Design the dark frame between the glass and the dial of a gauge with two pointers. It hides the dial's edge and its screws. It must also stop a pointer that is knocked back past zero from reaching the other one.

Datum: the gauge's centre and the back of the glass.
- The glass is 64 mm across; the opening in front of it is 40 x 52 mm.
- The case offers a 64.3 mm recess with a ledge 1.2 mm behind the glass, open inside 61.2 mm. A key on the ledge, 3 mm wide and 1 mm high, starts 30.6 mm above centre.
- The pointers turn about (0, ±3.5), reach 18.5 mm and lie 1.66 to 2.12 mm deep. Both rest pointing left; their blades taper from 1.6 to 1.1 mm.
- The dial's face is 4.42 mm deep. Its screws' washers, 5 mm across, sit at (±24.5, 2).

20,000 a year; moulds may have no moving cores.

The frame is clamped between glass and ledge, so its flange is 1.2 mm thick, and the well's walls match it for even cooling. Dark grey ABS from a two-plate mould suits the shape, as everything opens along one pull; well and lug are drafted.

The well is 3.7 mm deep and stops 0.7 mm short of the dial. Its sides slope in by 22 degrees from 39 x 52.8 mm, which hides the screws. That leaves the pointers' tips only 0.1 mm, so two scallops of 19.4 mm radius give them nearly 0.9 mm.

A lug 4.7 mm wide reaches in from the left to x = -15.6, overlapping the resting tips by 2.9 mm. It clears each blade by 0.5 mm and blocks its way to the other. It is hollow behind, to avoid a thick lump. The lug ends at x = -20.1, inside the well's wall: run out through the wall to x = -21.8, its draft would lean the wrong way there and catch the rear mould half by 0.04 mm. The hollow stops at x = -18.9, which leaves the wall whole and about 1.4 mm thick behind it. A 3.3 mm notch takes the key. A flat on the hidden rim leaves the gate's stub 0.85 mm.

The part in CadQuery (millimetres):

```python
"""Mask."""

from math import radians, sqrt, tan
import cadquery as cq

WINDOW_D = 64
MASK_WALL = 1.2
MASK_DEPTH = 3.7
MASK_OPENING, MASK_SLOPE, DRAFT = (39, 52.8, 8.2), 22, 1
SCALLOP_R, LUG_X, LUG_W, MASK_EDGE_R = 19.4, -15.6, 4.7, 0.4
GATE_X = WINDOW_D / 2 - 0.7  # a flat on the rim keeps the gate's stub off the case
KEY_W = 3
KEY_Y = 30.6
KEY_PLAY = 0.15
SHAFT_Y = 3.5
SHAFTS = [(0, SHAFT_Y), (0, -SHAFT_Y)]


def grown(shape, by):
    return shape[0] + 2 * by, shape[1] + 2 * by, shape[2] + by


def rounded(width, height, radius):
    return cq.Sketch().rect(width, height).vertices().fillet(radius)


def drafted(shape, depth, spread):
    """A rounded rectangle carried down from z = 0, grown by the spread at its foot."""
    top = rounded(*shape)
    foot = rounded(*grown(shape, spread)).moved(cq.Location((0, 0, -depth)))
    return cq.Workplane("XY").placeSketch(top, foot).loft()


def mask_well(wall):
    """The sloping well round the scales, scalloped for the pointers' tips, grown by a wall."""
    well = drafted(grown(MASK_OPENING, wall), MASK_DEPTH, -MASK_DEPTH * tan(radians(MASK_SLOPE)))
    for x, y in SHAFTS:
        scallop = cq.Solid.makeCone(
            SCALLOP_R + wall - MASK_DEPTH * tan(radians(DRAFT)),
            SCALLOP_R + wall,
            MASK_DEPTH,
            cq.Vector(x, y, -MASK_DEPTH),
            cq.Vector(0, 0, 1),
        )
        well = well.union(cq.Workplane(obj=scallop))
    return well


def mask_lug(wall):
    """The guard between the pointers, which rest just clear of it, or with a wall the core behind it."""
    # the lug ends inside the well's wall; beyond it, its draft would undercut the rear mould half
    length = LUG_X + (MASK_OPENING[0] + MASK_WALL) / 2 - 2 * wall
    depth = MASK_DEPTH - wall
    return (
        drafted((length, LUG_W - 2 * wall, 0.5), depth, depth * tan(radians(DRAFT)))
        .faces(">Z")
        .edges()
        .fillet(MASK_EDGE_R)
        .translate((LUG_X - wall - length / 2, 0, -wall))
    )


gate_y = sqrt((WINDOW_D / 2) ** 2 - GATE_X**2)
mask = (
    cq.Workplane("XY")
    .moveTo(GATE_X, -gate_y)
    .threePointArc((-WINDOW_D / 2, 0), (GATE_X, gate_y))
    .close()
    .extrude(-MASK_WALL)
    .union(mask_well(MASK_WALL))
)

# the corner where the well leaves the underside of the rim
corner = mask.faces("|Z").faces(">Z[1]").val().innerWires()[0]
mask = mask.newObject(corner.Edges()).fillet(MASK_WALL / 4)

key = (
    cq.Workplane("XY", origin=(0, KEY_Y - KEY_PLAY, -MASK_WALL))
    .box(KEY_W + 2 * KEY_PLAY, KEY_W, MASK_WALL, centered=(True, False, False))
)

result = (
    mask.cut(mask_well(0))
    .union(mask_lug(0))
    .cut(mask_lug(MASK_WALL))
    .cut(key)
)
```
